Between matches a school robot's battery, 131 x 46 x 24 mm and 0.32 kg, is swapped together with this carrier, to which it stays taped. The carrier bridges two 4.6 mm square holes 153.5 mm apart, the second in a face 1.2 mm lower than the first; a key reaches them only from below, and the No. 8-32 screws stand up to 7.1 mm above the first face and 8.3 mm above the second. Near the second hole a deck, whose top is 25.4 mm above the first face, reaches just under the pack's side; use is indoors, and 2,000 are needed a year.

With access only from below, the threads must be in the carrier, so each foot has a 5.4 mm hole for a self-clinching nut. The nut's shank is 1.4 mm long. In 2 mm sheet it stays inside the foot, which can then sit flat.

The bridge starts 12 mm up, which keeps the pack about 5 mm above the first screw's tip. It then climbs at 7°. At the deck the pack's underside is about 1.5 mm above the plate, where a level bridge at this height would set its side against the deck's edge. The second foot is set 1.2 mm lower to match its seat.

The strip is 12.7 mm wide and broadens to a shelf of 97 x 25.4 mm with 14 square holes, where the tape goes round. Four bends with a 1 mm inside radius form it. Laser cutting suits this outline, which no other plate shares. The material is DC01, zinc plated.

CAD program (CadQuery, mm):

```python
"""Battery tray."""

from math import cos, hypot, radians, tan
import cadquery as cq

PITCH = 12.7
HALF = PITCH / 2
SQUARE = 4.6
SHEET, BEND_R = 1.2, 1.0
CLINCH_HOLE = 5.4
TRAY_FEET = ((6.5 * PITCH, -4.5 * PITCH), (1.5 * PITCH, 6.5 * PITCH))  # each is screwed from below, where a key goes straight in
TRAY_SPAN = hypot(TRAY_FEET[1][0] - TRAY_FEET[0][0], TRAY_FEET[1][1] - TRAY_FEET[0][1])
TRAY_T, TRAY_CORNER, TRAY_TOE, TRAY_HEEL, TRAY_RISE, TRAY_TILT, TRAY_SHOULDER = 2, 6, HALF, 8.5, 12, 7, 6
TRAY_SHELF, TRAY_HOLES = 97, (7, 2)


def slope(x, offset):
    """Height at x of the line that lies offset above the middle of the sloping top."""
    return TRAY_RISE + (x - TRAY_HEEL) * tan(radians(TRAY_TILT)) + offset / cos(radians(TRAY_TILT))


def edges_at(points):
    return lambda e: any(hypot(e.Center().x - x, e.Center().z - z) < 0.01 for x, z in points)


# The two sides of the bent strip, from the first toe to the second
t = TRAY_T / 2
TRAY_END = TRAY_SPAN + TRAY_HEEL
under = [
    (-TRAY_TOE, 0), (TRAY_HEEL + t, 0), (TRAY_HEEL + t, slope(TRAY_HEEL + t, -t)),
    (TRAY_END - t, slope(TRAY_END - t, -t)), (TRAY_END - t, TRAY_T - SHEET), (TRAY_SPAN - TRAY_TOE, TRAY_T - SHEET),
]
over = [
    (-TRAY_TOE, TRAY_T), (TRAY_HEEL - t, TRAY_T), (TRAY_HEEL - t, slope(TRAY_HEEL - t, t)),
    (TRAY_END + t, slope(TRAY_END + t, t)), (TRAY_END + t, -SHEET), (TRAY_SPAN - TRAY_TOE, -SHEET),
]
inner_bends = [over[1]] + under[2:5]
outer_bends = [under[1]] + over[2:5]

TRAY_TOP = cq.Location((TRAY_HEEL, 0, TRAY_RISE), (0, 1, 0), -TRAY_TILT)

# A sloping bridge from the first face to the second, lower one; it comes out with the battery taped to it
toes = [-TRAY_TOE, TRAY_SPAN - TRAY_TOE]
tray = (
    cq.Workplane("XZ")
    .polyline(under + over[::-1])
    .close()
    .extrude(HALF, both=True)
    .edges("|Y").filter(edges_at(inner_bends)).fillet(BEND_R)
    .edges("|Y").filter(edges_at(outer_bends)).fillet(BEND_R + TRAY_T)
    .edges("|Z").filter(lambda e: any(abs(e.Center().x - x) < 0.01 for x in toes)).fillet(TRAY_CORNER)
)

top = cq.Workplane(cq.Plane(TRAY_TOP)).center(TRAY_SHOULDER + TRAY_SHELF / 2, 0)
shelf = top.box(TRAY_SHELF, TRAY_HOLES[1] * PITCH, TRAY_T, combine=False)
squares = top.rarray(PITCH, PITCH, *TRAY_HOLES).rect(SQUARE, SQUARE).extrude(TRAY_T / 2, both=True, combine=False)
clinch_holes = (
    cq.Workplane("XY")
    .pushPoints([(0, 0), (TRAY_SPAN, 0)])
    .circle(CLINCH_HOLE / 2)
    .extrude(2 * TRAY_T, both=True)
)

result = tray.union(shelf).cut(squares).cut(clinch_holes)
```
